We need a holder for the main switch under a small rover's tail, where a teacher can reach it. It also has to catch the rover if it rears up.

Take the deck's underside as z 0, positive downward, and the switch's mounting face as x 0, positive forward. The floor is at z 42 and the rear wheels, 60 across, touch it at x 65. The holder must clear the floor by at least 10 mm in driving and land before the rover has tipped 12°. The rover weighs 18 N with its prop.

The deck has two M3 clearance holes at x 14, y ±13.5. A rubber grommet, 23 across, stands out of it at x 24.5, y 0. The rocker switch snaps into a 19.2 × 13 opening in 1.5 mm sheet, long side across, centred at z 14; its rim is 21 × 15. Two a year, used indoors.

One bent angle covers both jobs: a foot under the deck and a panel that hangs down behind it. The switch's barbs are made for 1.5 mm sheet, and that settles the thickness. The sheet is 5052, laser-cut and bent once.

The panel is 30 high, so its edge runs 12 above the floor and 18 below the axle. The rover tips about the axle, which stays 30 up, so the edge lands when 65 sin a + 18 cos a = 30, at a = 10.9°. Its lower corners are rounded to 8. It is 36 wide, which leaves 16.8 of metal beside the opening. If the whole 18 N lands on the edge with a friction of 0.3, the side push is about 8.7 N, and the top of the opening sees 8.7 × 22.5 / (16.8 × 1.5² / 6) = 31 MPa. The sheet stays elastic.

The foot is 18 long. A round bite of 12 mm radius in its front edge clears the grommet by 0.5 and still leaves 3.4 of metal to each bolt hole.

CAD program (FreeCAD, mm):

```python
"""Switch bracket."""

import math
import FreeCAD as App
import Part
from FreeCAD import Vector

M3_FREE = 3.4
DECK_T = 1.5
LOWER_Z = 42
WIRE_HOLE_X = 96.5
WIRE_HOLE_D = 19
SWITCH_X, SWITCH_Z, SWITCH_BOLT = -121, 28, (-107, 13.5)  # the two-pole drive switch under the tail
PANEL_W = 36
PANEL_EDGE_Z = 12
PANEL_FOOT = 18
GROMMET_LIP = 2


def l_section(length, height, t):
    """An angle with its heel at the origin."""
    c = 2 * t  # both bends are centred on (c, c)
    outer = c - 2 * t * math.sqrt(0.5)
    inner = c - t * math.sqrt(0.5)
    edges = [
        Part.makePolygon([Vector(c, 0, 0), Vector(length, 0, 0), Vector(length, 0, t), Vector(c, 0, t)]).Edges,
        [Part.Arc(Vector(c, 0, t), Vector(inner, 0, inner), Vector(t, 0, c)).toShape()],
        Part.makePolygon([Vector(t, 0, c), Vector(t, 0, height), Vector(0, 0, height), Vector(0, 0, c)]).Edges,
        [Part.Arc(Vector(0, 0, c), Vector(outer, 0, outer), Vector(c, 0, 0)).toShape()],
    ]
    return Part.Face(Part.Wire([e for group in edges for e in group]))


SWITCH_BOLTS = [(SWITCH_BOLT[0], s * SWITCH_BOLT[1]) for s in (1, -1)]


def make_switch_bracket():
    """The drive switch snaps into its panel, whose edge lands first if the rover rears up. Its foot lies on z = 0."""
    height = LOWER_Z - PANEL_EDGE_Z
    section = l_section(PANEL_FOOT, height, DECK_T).translated(Vector(0, -PANEL_W / 2, 0))
    bracket = section.extrude(Vector(0, PANEL_W, 0))

    def side_edges(shape):
        return [e for e in shape.Edges if abs(abs(e.CenterOfMass.y) - PANEL_W / 2) < 1e-3]

    foot_corners = [e for e in side_edges(bracket) if abs(e.CenterOfMass.x - PANEL_FOOT) < 1e-3]
    bracket = bracket.makeFillet(3, foot_corners)
    panel_corners = [e for e in side_edges(bracket) if abs(e.CenterOfMass.z - height) < 1e-3]
    bracket = bracket.makeFillet(8, panel_corners)

    # cut-out of a 21 x 15 rocker switch
    w, h = LARGE_SWITCH[3:5]
    cuts = [Part.makeBox(PANEL_FOOT, w, h, Vector(0, -w / 2, LOWER_Z - SWITCH_Z - h / 2))]
    # clears the grommet
    cuts.append(Part.makeCylinder(WIRE_HOLE_D / 2 + GROMMET_LIP + 0.5, height + 2,
                                  Vector(-WIRE_HOLE_X - SWITCH_X, 0, -1)))
    for x, y in SWITCH_BOLTS:
        cuts.append(Part.makeCylinder(M3_FREE / 2, height + 2, Vector(x - SWITCH_X, y, -1)))
    return bracket.cut(cuts)


LARGE_SWITCH = (21, 15, 2, 19.2, 13, 12.5, 4.8, 7.5, 7, 2)

result = make_switch_bracket()
Part.show(result)
```
